On a walking exoskeleton the thigh turns about an upright spindle in a metal knuckle at the hip. From outside, the spindle's head shows in a gap in the knuckle, where clothing can rub on it. A small cover on the knuckle's outer face is to screen it. Measure from the centre of the screw pattern.

- Face: flat, 28 mm wide, ending 13.5 mm below the centre.
- Threads: four M2.5, 4 mm deep, on a 21 mm circle, at 45° to the vertical.
- Gap: 16.3 mm wide, open upward from a floor 10.5 mm above the centre. The head stands up to 3 mm above that floor; screen it at least at the middle of the gap.
- Room: 14 mm round the centre and 5 mm outward.
- No load beyond knocks; worn outdoors, in view.
- 100 a year.

To reach the top of the spindle's head, the cover must extend 10.5 + 3 = 13.5 mm above the centre. A disc of 27 mm does that, stays inside the 28 mm face and ends level with it below. It screens the head fully only at the middle of the gap, which is what is asked; toward the gap's sides its edge curves away.

A round cover is quick to turn from 6061 bar, and anodising protects the visible face.

The disc is 3 mm thick, so an M2.5 x 6 screw enters its 4 mm thread by 3 mm without touching bottom. The four holes are 2.9 mm. A 4.7 mm button head ends 12.85 mm from the centre, just inside the flat that the 0.6 mm rim chamfer leaves.

A 14 mm boss stands 1 mm higher and keeps about 1 mm from the heads. With it the cover is 4 mm high, inside the 5 mm allowed. A 5 mm hole goes through the middle.

The part in CadQuery (millimetres):

```python
"""Swivel cap."""

import cadquery as cq

CLEAR = {2: 2.2, 2.5: 2.9, 3: 3.4, 4: 4.5, 5: 5.5}
CAP_BOSS_H = 1
SWIVEL_CAP_D = 27
SWIVEL_CAP_T = 3
SWIVEL_CAP_CIRCLE = 21
SWIVEL_CAP_EYE = 5
SWIVEL_BOSS_D = 14


def turned(*profile):
    """A body of revolution about z, from its outline as (diameter, z)."""
    return (
        cq.Workplane("XZ")
        .polyline([(d / 2, z) for d, z in profile])
        .close()
        .revolve(360, (0, 0), (0, 1))
    )


def swivel_screws(plate):
    return plate.polarArray(SWIVEL_CAP_CIRCLE / 2, 45, 360, 4)


top = SWIVEL_CAP_T + CAP_BOSS_H
cap = turned(
    (SWIVEL_CAP_EYE, 0),
    (SWIVEL_CAP_D, 0),
    (SWIVEL_CAP_D, SWIVEL_CAP_T - 0.6),
    (SWIVEL_CAP_D - 1.2, SWIVEL_CAP_T),
    (SWIVEL_BOSS_D, SWIVEL_CAP_T),
    (SWIVEL_BOSS_D, top),
    (SWIVEL_CAP_EYE, top),
)
screws = swivel_screws(cq.Workplane("XY")).circle(CLEAR[2.5] / 2).extrude(top)

result = cap.cut(screws)
```
